A small circuit board reads the angle of a turning shaft from a magnet in the shaft's end, and this bracket holds the board in front of it. It mounts on the outer face of an aluminium side plate. With the shaft's axis and that face as datum, the plate is 4 mm thick and has two M3 threads right through it, 26 mm below the axis and 8 mm to either side.

The board is 28 x 16 mm and centred on the axis. Two 7 mm spacers, 10 mm to either side of the axis, stand behind it and end 21.8 mm from the plate; M2.5 screws come through board and spacers from the shaft's side. A gear 37.6 mm across turns on the same axis, 2 to 6 mm from the plate. Above it is a belt pulley, whose flanges come down to 8.3 mm above the axis, 22 to 31 mm from the plate. There is no load beyond the board and its lead. The scanner is used indoors, and two are built a year.

With almost no load, what counts is reaching round the gear and placing the board on the axis. The bracket is an L of acetal, which doesn't disturb the magnet's field and insulates the solder joints behind the board. It is milled on its side, then drilled and tapped from the outer face.

The foot is a bar 10 mm high that runs out under the gear. Its top is 21 mm below the axis and the gear's tips are at 18.8 mm, which leaves 2.2 mm. At its end a wall 6 mm thick rises to 4.5 mm above the axis, which leaves 3.8 mm under the pulley, with its inner face at 21.8 mm for the spacers and two M2.5 threads right through.

Two long M3 screws go through the whole foot from outside, so they can be reached with the board in place. Their heads sit in recesses 1.8 mm deep, 26 mm from the plate, so screws 30 mm long fill its threads and end flush with its inner face. The bracket is 28 mm wide, like the board, and the inner corner has a 5.5 mm radius.

The model, in OpenSCAD:

```openscad
// Sensor bracket. Its foot meets the plate at x = 0, with the shaft's axis on x.

$fn = 96;

SIDES = [-1, 1];
M3_CLEARANCE = 3.4;
M3_COUNTERBORE = 6.5;
board_t = 1.6;
frame_x = 50;
side_t = 4;
side_x = frame_x + side_t;
gear_x = 56;
gear_face = 4;
gear_boss_l = 4;
angle_board = [28, 16];
angle_hole_x = 10;
angle_rise = 7;
pitch_board_x = gear_x + gear_face + gear_boss_l + 3.2;
sensor_wall_x = pitch_board_x + board_t + angle_rise;
sensor_wall_t = 6;
sensor_leg = [-31, -21];
sensor_bolt = [8, -26];
sensor_seat_x = 80;
sensor_top = 4.5;
sensor_fillet = 5.5;
tap_d = 2.5;

inner = sensor_wall_x - side_x;
outer = sensor_wall_x + sensor_wall_t - side_x;
width = angle_board[0];
eps = 0.01;

// A round cutter along z, from its mouth at z = 0 down, open at both ends.
module drill(d, depth) {
    translate([0, 0, -depth - eps])
        cylinder(d = d, h = depth + 2 * eps);
}

module counterbore(d, depth, head_d, head_depth) {
    drill(d, depth);
    translate([0, 0, -head_depth])
        cylinder(d = head_d, h = head_depth + eps);
}

// Places a cutter on the outer face of the wall.
module on_wall(y, z) {
    translate([outer, y, z])
        rotate([0, 90, 0])
            children();
}

// The leg and the wall, in x and z, with the corner between them filleted.
module profile() {
    offset(r = -sensor_fillet)
        offset(delta = sensor_fillet)
            polygon([
                [0, sensor_leg[0]],
                [outer, sensor_leg[0]],
                [outer, sensor_top],
                [inner, sensor_top],
                [inner, sensor_leg[1]],
                [0, sensor_leg[1]]
            ]);
}

difference() {
    rotate([90, 0, 0])
        linear_extrude(height = width, center = true)
            profile();

    for (s = SIDES) {
        on_wall(s * sensor_bolt[0], sensor_bolt[1])
            counterbore(M3_CLEARANCE, outer, M3_COUNTERBORE, outer + side_x - sensor_seat_x);
        on_wall(s * angle_hole_x, 0)
            drill(tap_d, sensor_wall_t);
    }
}
```
